- Lower half of a dispensing valve for anaerobic adhesive, which hardens in tight metal gaps. Pressure 3 bar, 4 bar in a fault.
- Datum: underside of the diaphragm's web, on the valve's axis; depths run downward in mm.
- Diaphragm: 12.2 diameter. A bead at its rim, 0.9 wide, hangs 1.0 below the web and must be squeezed by 0.4.
- Metal bonnet above: internal thread M14 x 1, lower face at 5.5, outside 17.
- Poppet: 4 diameter, shuts on a flat face at 6.5 and lifts 0.5.
- Adhesive enters from the side at 9, by a hose barb with an M3 x 5 thread.
- Outlet: luer needle to ISO 80369-7, its hub's mouth at 19.5. An M12 x 1 nut holds it, with its top at 13.2.
- 300 a year.

Acetal suits adhesive that sets against metal, and it cuts cleanly into fine threads. The body is turned from rod; a band left on it is milled to form the inlet's boss.

The outlet is a 1.5 mm bore on the axis. With the poppet 0.5 mm up, the gap round the bore's edge is 2.4 mm² against the bore's own 1.8, so the poppet doesn't throttle the flow. The inlet rises beside it, 2.95 mm off the axis. That is just outside the poppet, which therefore shuts the outlet only. The chamber is 7.5 mm wide.

The bead sits 0.6 mm below the datum, behind a 10.2 mm lip. A 17 mm flange stops against the bonnet at 5.5 mm, so the squeeze is always 0.4 mm, however tight the thread.

Below, a 6% cone, 7.5 mm long, seals the needle's hub, and the M12 thread above it takes the nut.

The model, in OpenSCAD:

```openscad
/*
Valve body. The inlet port rises beside the outlet port, under the diaphragm;
the flange stops on the bonnet, and so sets the squeeze of the bead behind the lip.
*/

$fn = 96;
eps = 0.01;

PITCH = 0.5;  // M3
DIAPHRAGM_D = 12.2;
BEAD_W = 0.9;
BEAD_H = 1;
BEAD_SQUEEZE = 0.4;
BEAD_SEAT = BEAD_SQUEEZE - BEAD_H;
LIP_D = DIAPHRAGM_D - 2 * BEAD_W - 0.2;
FREE_D = 9;
FREE_DEPTH = 0.6;

BODY_D = 12;
BODY_NECK = 14;
CHAMBER_D = 7.5;
CHAMBER_DEPTH = 6.5;
PORT_D = 1.5;
INLET_R = 2.95;
INLET_AT = -9;

BOSS_W = 6;
BOSS_BAND = 12.6;
BARB_SEAT = 8.5;
BARB_THREAD = 5;

FLANGE_D = 17;
BONNET_FROM = -5.5;
BOSS_FROM = INLET_AT - BOSS_W / 2;
BOSS_TO = -7;
LUER_TIP = -24.5;
LUER_ROOT = -17;

// Each relief: diameter, low z, high z
BODY_RELIEFS = [
    [BODY_NECK - 1.4, BONNET_FROM, BONNET_FROM + 1.5],
    [BODY_D - 1.4, BOSS_FROM - 1.5, BOSS_FROM]
];

// Contours of [diameter, z] points
BODY_LOWER = [
    [4, LUER_TIP],
    [4 + 0.06 * (LUER_ROOT - LUER_TIP), LUER_ROOT],
    [BODY_D - 1.2, LUER_ROOT],
    [BODY_D, LUER_ROOT + 0.6],
    [BODY_D, BOSS_FROM]
];
BODY_UPPER = [
    [FLANGE_D, BOSS_TO],
    [FLANGE_D, BONNET_FROM],
    [BODY_NECK, BONNET_FROM],
    [BODY_NECK, BEAD_SEAT - 0.6],
    [BODY_NECK - 1.2, BEAD_SEAT],
    [LIP_D, BEAD_SEAT],
    [LIP_D, 0]
];

// A hole that goes down from the origin.
module drilled(d, depth) {
    translate([0, 0, -depth])
        cylinder(d = d, h = depth + eps);
}

module tapped(d, depth, pitch) {
    drilled(d, depth);
    drilled(d - pitch, depth + 2 * pitch);
}

// The face between the z axis and a contour of [diameter, z] points.
module half_section(contour) {
    polygon(concat(
        [[0, contour[0][1]]],
        [for (p = contour) [p[0] / 2, p[1]]],
        [[0, contour[len(contour) - 1][1]]]
    ));
}

module groove(d, low, high) {
    translate([d / 2, low])
        square([FLANGE_D, high - low]);
}

module turned_body() {
    rotate_extrude()
        difference() {
            half_section(concat(BODY_LOWER, [[BODY_D, BOSS_TO]], BODY_UPPER));
            for (relief = BODY_RELIEFS)
                groove(relief[0], relief[1], relief[2]);
        }
}

// A band around the body, with flanks tangent to it that run to the barb seat.
module boss() {
    translate([0, 0, BOSS_FROM])
        linear_extrude(height = BOSS_TO - BOSS_FROM)
            hull() {
                circle(d = BOSS_BAND);
                translate([0, -BOSS_W / 2])
                    square([BARB_SEAT, BOSS_W]);
            }
}

difference() {
    union() {
        turned_body();
        boss();
    }

    drilled(FREE_D, FREE_DEPTH);
    drilled(CHAMBER_D, CHAMBER_DEPTH);
    drilled(PORT_D, -LUER_TIP + eps);

    translate([INLET_R, 0, -CHAMBER_DEPTH])
        drilled(PORT_D, -INLET_AT - CHAMBER_DEPTH);

    translate([BARB_SEAT, 0, INLET_AT])
        rotate([0, 90, 0])
            tapped(3, BARB_THREAD + 0.8, PITCH);
}
```
